A servo motor turns a robot arm on its fixed base through a toothed belt, and this is the pulley on the motor. The belt is 9 wide with 3 mm pitch and round H3M teeth. The driven pulley has 60 teeth, and the motor must turn 1.5 times for each of its turns.

The shaft's end is 7.98 across and 12.7 long from its shoulder, with a 2 × 2 × 10 round-ended key that stands 0.8 proud. Two loose steel rims, each 1 thick and 42 across, go on either side of your part to guide the belt. A washer and screw at the shaft's end must clamp all three against the shoulder.

Expect 1.9 N·m at peak, 4,600 rpm and frequent reversals, in dry air. Low inertia helps. We build 1,500 robots a year, with one of these in each.

The ratio fixes 60 / 1.5 = 40 teeth, which gives 37.4 mm over the tips. I saw the blank from toothed aluminium bar, which already has the round 3M groove, so no teeth need cutting. Turning then gives the 8 mm bore and both faces; the keyway is broached. Aluminium keeps the inertia low.

It is 11 wide, which leaves the 9 mm belt 1 mm on each side. With two 1 mm rims the row is 13 long on a 12.7 shaft end, so the washer clamps the rims and not the shaft. Because the rims are separate, the teeth can run straight through from face to face.

The key takes 1.9 / 0.004 = 475 N. On 8 mm of straight length and 0.8 of height that is 74 MPa, well under the yield of 6061-T6. The keyway is 1 mm deep, so the key has 0.2 above it. Chamfers of 0.5 at the bore help it onto the shaft.

The model, in build123d:

```python
"""Motor pulley 40."""

import math
from dataclasses import dataclass
from functools import cache
from build123d import *

LEAD_IN = 0.5
BELT_PITCH = 3
PITCH_LINE = 0.38
GROOVE_DEPTH, GROOVE_R, GROOVE_EDGE = 1.2, 0.9, 0.25  # the round groove H3M of ISO 13050
STUB_D = 8
KEY_W = 2
KEY_WAY = 1
AMP_SIZE = (72, 38)
AMP_OVERHANG = 2
AMP_LIFT = 1


def polar(radius, angle):
    return radius * math.cos(math.radians(angle)), radius * math.sin(math.radians(angle))


def both(points):
    """The points and their mirror images across the first axis."""
    return [(u, side * v) for u, v in points for side in (1, -1)]


def mix(a, b, share):
    return tuple(p + (q - p) * share for p, q in zip(a, b))


def outline(corners):
    """The face inside corners (u, v) or (u, v, radius)."""
    points, runs = [Vector(*c[:2]) for c in corners], []
    for k, (corner, p) in enumerate(zip(corners, points)):
        if len(corner) == 2:
            runs.append([p])
            continue
        a, b = (points[k - 1] - p).normalized(), (points[(k + 1) % len(points)] - p).normalized()
        half, r = math.radians(a.get_angle(b)) / 2, corner[2]
        runs.append([p + a * (r / math.tan(half)), p + (a + b).normalized() * (r / math.sin(half) - r), p + b * (r / math.tan(half))])
    edges = []
    for run, onward in zip(runs, runs[1:] + runs[:1]):
        edges += [Edge.make_three_point_arc(*run)] if len(run) > 1 else []
        edges.append(Edge.make_line(run[-1], onward[0]))
    return Face(Wire(edges))


def block(xs, ys, zs):
    return Solid.make_box(*(abs(b - a) for a, b in (xs, ys, zs)), Plane((min(xs), min(ys), min(zs))))


def about(middle, size):
    return middle - size / 2, middle + size / 2


@dataclass(frozen=True)
class Motor:
    """A servo motor. z = 0 is its front face, and the shaft points to +z."""

    side: float
    corner: float
    tie: float
    thread: float
    shield: float
    housing: float
    stator: tuple  # outside, bore, stack
    stack_end: float
    core: float
    bearing: str
    brake: tuple  # diameter, length
    rear_circle: float
    plate: float
    pulley: tuple  # start, width
    belt: float

    @property
    def length(self):
        return self.housing + 2 * self.shield

    @property
    def stack(self):
        return -self.stack_end, self.stator[2] - self.stack_end

    @property
    def ties(self):
        return both([(self.tie, self.tie), (-self.tie, self.tie)])

    @property
    def belt_z(self):
        return self.pulley[0] + self.pulley[1] / 2

    @property
    def board(self):
        return Plane((-self.side / 2 - AMP_LIFT, 0, AMP_SIZE[0] / 2 - AMP_OVERHANG - self.length), (0, 0, -1), (-1, 0, 0))


FRAME_60 = Motor(60, 8, 23, 4, 10, 61, (50, 28, 40), 60.5, 15, "6001", (54, 27), 36, 4, (10, 11), 9)


def pitch_r(teeth):
    return teeth * BELT_PITCH / math.tau


def collar(inside, outside, start, end, edge=0.0):
    """The section of a ring, with chamfers."""
    a, b = inside / 2, outside / 2
    if not edge:
        return [(a, start), (b, start), (b, end), (a, end)]
    return [(a, start + edge), (a + edge, start), (b - edge, start), (b, start + edge), (b, end - edge), (b - edge, end), (a + edge, end), (a, end - edge)]


def revolved(section):
    with BuildPart() as part:
        with BuildSketch(Plane.XZ):
            add(outline(section))
        revolve(axis=Axis.Z)
    return part.part


def tip_d(teeth):
    return round(2 * (pitch_r(teeth) - PITCH_LINE), 2)


@cache
def pulley_profile(teeth):
    """The section of toothed bar: each groove is one arc, and runs out into the lands in two small ones."""
    tip, pitch = tip_d(teeth) / 2, 360 / teeth
    low, high, apart = tip - GROOVE_DEPTH + GROOVE_R, tip - GROOVE_EDGE, GROOVE_R + GROOVE_EDGE
    half = math.degrees(math.acos((low ** 2 + high ** 2 - apart ** 2) / (2 * low * high)))
    centre, land = Vector(polar(high, half)), Vector(polar(tip, half))
    flank = Vector(mix((low, 0), polar(high, half), GROOVE_R / apart))
    edge = [flank, centre + ((flank + land) / 2 - centre).normalized() * GROOVE_EDGE, land]
    other = [Vector(p.X, -p.Y) for p in reversed(edge)]
    arcs = [other, [other[2], Vector(tip - GROOVE_DEPTH, 0), flank], edge, [land, Vector(polar(tip, pitch / 2)), Vector(polar(tip, pitch - half))]]
    return Face(Wire([Edge.make_three_point_arc(*[p.rotate(Axis.Z, pitch * k) for p in arc]) for k in range(teeth) for arc in arcs]))


def pulley_section(teeth, motor):
    """What the lathe leaves of the toothed bar."""
    return collar(STUB_D, tip_d(teeth) + 0.4, 0, motor.pulley[1], LEAD_IN)


@cache
def make_motor_pulley(teeth, motor):
    with BuildPart() as pulley:
        extrude(pulley_profile(teeth), motor.pulley[1], dir=(0, 0, 1))
        add(revolved(pulley_section(teeth, motor)), mode=Mode.INTERSECT)
        add(block((0, STUB_D / 2 + KEY_WAY), about(0, KEY_W), (-1, 20)), mode=Mode.SUBTRACT)  # DIN 6885 keyway
    return pulley.part


result = make_motor_pulley(40, FRAME_60)
```
